This block joins a horizontal copper sleeve, 29 mm in diameter over a length of 22 mm, to a flat steel bracket whose face is 31 mm behind the sleeve's axis. Two M5 screws come through 5.5 mm holes in the 3 mm bracket, 6 mm above and below the axis, and reach 13 mm past its face. Only the last 8 mm of each screw is threaded; once undone, that thread must lie free between the block's thread and the tapped M5 hole of a 3 mm steel stay, which lies against the bracket's back and keeps the screw with the bracket. Each block carries 110 N downwards at the sleeve's axis, or a 4 N m tilt from a push on the pipework. The need is 2,000 a year.

One side has to be brazed to copper and the other has to hold threads, and brass does both. The block is milled from bar, 16 mm along the sleeve and 22 mm high, with a seat of 14.55 mm radius that wraps about 98 degrees of the sleeve.

Each screw hole starts with 5.5 mm of plain counterbore. Together with the bracket's 3 mm this gives 8.5 mm, enough to free the 8 mm thread. The M5 thread follows to 14.3 mm depth, and the tightened screw engages 7.5 mm of it, one and a half diameters.

The core stops at 15.6 mm, leaving 1.4 mm of brass before the seat, so that no brazing filler runs into the threads. The 4 N m tilt pulls one screw with about 4,000 / 17 mm = 235 N, little for an M5.

CAD program (FreeCAD, mm):

```python
"""Pad. The sleeve's axis is the x axis; the bracket's face looks toward +y."""

import FreeCAD as App
import Part
from FreeCAD import Vector

GAP = 0.1  # capillary play of a brazed seat, on the diameter
SLEEVE_D = 29
PAD_W, PAD_H, PAD_Y = 16, 22, 31  # PAD_Y: from the sleeve's axis to the bracket
SCREW_D = 5
SCREW_HOLE = 5.5
SCREW_SPAN = 12
PAD_FREE_L = 5.5  # with the bracket's hole, this counterbore holds the whole thread of an undone screw
PAD_THREAD_L, PAD_CORE_D, PAD_CORE_L = 14.3, 4.2, 15.6  # blind, so that no filler runs in

sleeve = Part.makeCylinder((SLEEVE_D + GAP) / 2, PAD_W, Vector(-PAD_W / 2, 0, 0), Vector(1, 0, 0))

result = Part.makeBox(PAD_W, PAD_Y, PAD_H, Vector(-PAD_W / 2, 0, -PAD_H / 2)).cut(sleeve)
for z in (-SCREW_SPAN / 2, SCREW_SPAN / 2):
    for diameter, depth in (
        (SCREW_HOLE, PAD_FREE_L),
        (SCREW_D, PAD_THREAD_L),
        (PAD_CORE_D, PAD_CORE_L),
    ):
        hole = Part.makeCylinder(diameter / 2, depth, Vector(0, PAD_Y, z), Vector(0, -1, 0))
        result = result.cut(hole)

Part.show(result)
```
